A roller chain, 08B, links two lift shafts 736.6 apart. Its lower strand is always the slack one. We want a piece that this strand rests on and that can be raised as the chain wears.

Datum: the inner face of the steel side member, and the strand's pitch line when straight. The chain runs 29.6 from the member, is 14.2 wide over its plates, and the plates reach 5.9 below the pitch line. The whole chain is 1778 long, and its upper strand runs 97.3 above the lower one. The member is 7.9 thick and has two upright slots, 7 wide and 60 apart, for M6 screws from outside; their centres can stand from 28 below the line to 12 above it. The slots' middle is 298 from the nearer shaft. Stay within 42 of the member, as the battery is next to it, and within 60 below the line at the lowest setting. The chain is lightly oiled and runs slowly. 40 a year.

The chain slides on this piece, so it is acetal, which runs quietly on steel plates and needs no bearing or sprocket. It is milled from plate.

It is 38 wide: the chain's far plates are 36.7 from the member, so the whole chain is carried. The top is an arc 100 long that drops 8 at each end, a radius of about 160. Even fully raised, the strand leaves along the arc and not over a corner.

The member's slots are too short for a wearing chain: with the screws at most 12 above the pitch line, the shoe takes up under 4 mm of slack, 0.2% of the chain. The side member's designer is therefore asked to lengthen both slots upward by 33, so that the screws can stand 45 above the line. That takes up about 14 mm, or 0.8%, and then the chain is due for replacement. Many chains may wear to 2%, but at 0.8% this one's upper strand is already 6 longer and sets one shaft 7° behind the other, which tilts the deck. The lower strand then bends by about 24° in all, 14° of it on the steeper side, where the arc allows 18°, and it still passes 16 below the upper strand.

The screws' holes lie 18 below the crown, which puts it 10 below the pitch line at the lowest setting, 4 below the plates of a taut new chain. They are tapped M6 right through, for long engagement in soft plastic. The first 5 mm are opened to 6.6 for the screws' plain shanks.

The model, in FreeCAD:

```python
"""Chain shoe. Takes up the lower strand, which is slack both in lifting and in lowering.

The origin is on the crown, with y upward. z = 0 is the battery's side, and the face at z = 38 lies against the side member."""

import FreeCAD as App
import Part
from FreeCAD import Vector

Z = Vector(0, 0, 1)
SIDES = (-1, 1)
SHOE_L = 100
SHOE_H = 30
SHOE_W = 38
SHOE_DROP = 8
SHOE_SCREWS = 60
SHOE_RELIEF = 5  # counterbore for the plain shanks of the shoe's screws
CLEAR = {3: 3.4, 4: 4.5, 5: 5.5, 6: 6.6, 8: 9, 10: 11}


def rod(d, z0, z1, spots=((0, 0),)):
    return [Part.makeCylinder(d / 2, z1 - z0, Vector(x, y, z0), Z) for x, y in spots]


SHOE_HOLES = [(s * SHOE_SCREWS / 2, 12 - SHOE_H) for s in SIDES]


def shoe_outline():
    right = Vector(SHOE_L / 2, -SHOE_DROP, 0)
    left = Vector(-SHOE_L / 2, -SHOE_DROP, 0)
    crown = Part.Arc(right, Vector(0, 0, 0), left).toShape()
    sides = Part.makePolygon([left, Vector(-SHOE_L / 2, -SHOE_H, 0), Vector(SHOE_L / 2, -SHOE_H, 0), right])
    return Part.Face(Part.Wire([crown] + sides.Edges))


shoe = shoe_outline().extrude(Z * SHOE_W)
shoe = shoe.cut(rod(6, 0, SHOE_W, SHOE_HOLES))
shoe = shoe.cut(rod(CLEAR[6], SHOE_W - SHOE_RELIEF, SHOE_W, SHOE_HOLES))

result = shoe
Part.show(result)
```
